In a small suction fan, this ring joins the inlet valve to the impeller and forms the wall that the open vanes run along.

Datum: fan axis, heights from the base plate.
- Below: a flat screen, 86 mm across, top at 3.5. A valve flap of 64 mm rises from it under a stop that reaches height 12.8. The stop's three spokes end at radius 39.7 and need centring.
- Impeller: vane tips run straight from radius 18, height 23 to radius 36, height 28. The gap to them should be 1 mm.
- Above: the motor mount, 86 outside and 82 in its bore, rests at height 24 and has to be centred.
- Four tie posts on a 108 mm circle press the stack down.
- 40 l/s, 33,000 rpm, damp air, -20 to 50 °C.
- 180 a year.

The tip gap decides this piece. The vanes are only 5.5 mm high at their outlet, so a few tenths more gap would cost pressure. I turn the ring from 6061: shroud and upper spigot are cut in one chucking, so the impeller's wall is true to the mount that carries the motor.

The shroud is a cone from a 36 mm eye at height 22 to 72 mm at height 27, parallel to the vane tips and 1 mm below them. At 40 l/s the air passes the eye at 40 m/s or more, so its lower edge is chamfered.

The spigot is 81.96 mm across and 3 mm high. Below, a room 80 mm wide and 16.5 mm high lets the flap open, and its wall centres the stop's spokes with 0.3 mm of play. That wall is 3 mm thick and passes the clamping force straight down to the screen.

The part in CadQuery (millimetres):

```python
"""Fan seat. Flap room below, inlet eye and impeller shroud above."""

import cadquery as cq

LEAD_IN = 0.4
GASKET_GAP = 2
FAN_D = 86
SCREEN_T = 1.5
SEAT_Z = GASKET_GAP + SCREEN_T
FAN_BORE, EYE_D, EYE_Z, SHROUD_Z = 82, 36, 22, 27
IMPELLER_D = 72


def section(*points):
    """Half of a round piece's section, as (radius, z), for revolving about z."""
    return cq.Workplane("XZ").polyline(points).close()


SEAT_ROOF, SEAT_SHOULDER = EYE_Z - 2, SHROUD_Z - 3
SEAT_OUTSIDE = [
    (FAN_D / 2, SEAT_Z),
    (FAN_D / 2, SEAT_SHOULDER),
    (FAN_BORE / 2 - 0.02, SEAT_SHOULDER),
    (FAN_BORE / 2 - 0.02, SHROUD_Z - LEAD_IN),
    (FAN_BORE / 2 - 0.02 - LEAD_IN, SHROUD_Z),
]
SEAT_SHROUD = [(IMPELLER_D / 2, SHROUD_Z), (EYE_D / 2, EYE_Z)]
SEAT_UNDERSIDE = [
    (EYE_D / 2, SEAT_ROOF + 1),
    (EYE_D / 2 + 1, SEAT_ROOF),
    (FAN_D / 2 - 3, SEAT_ROOF),
    (FAN_D / 2 - 3, SEAT_Z),
]

seat = section(*SEAT_OUTSIDE, *SEAT_SHROUD, *SEAT_UNDERSIDE).revolve(360, (0, 0, 0), (0, 1, 0))

result = seat
```
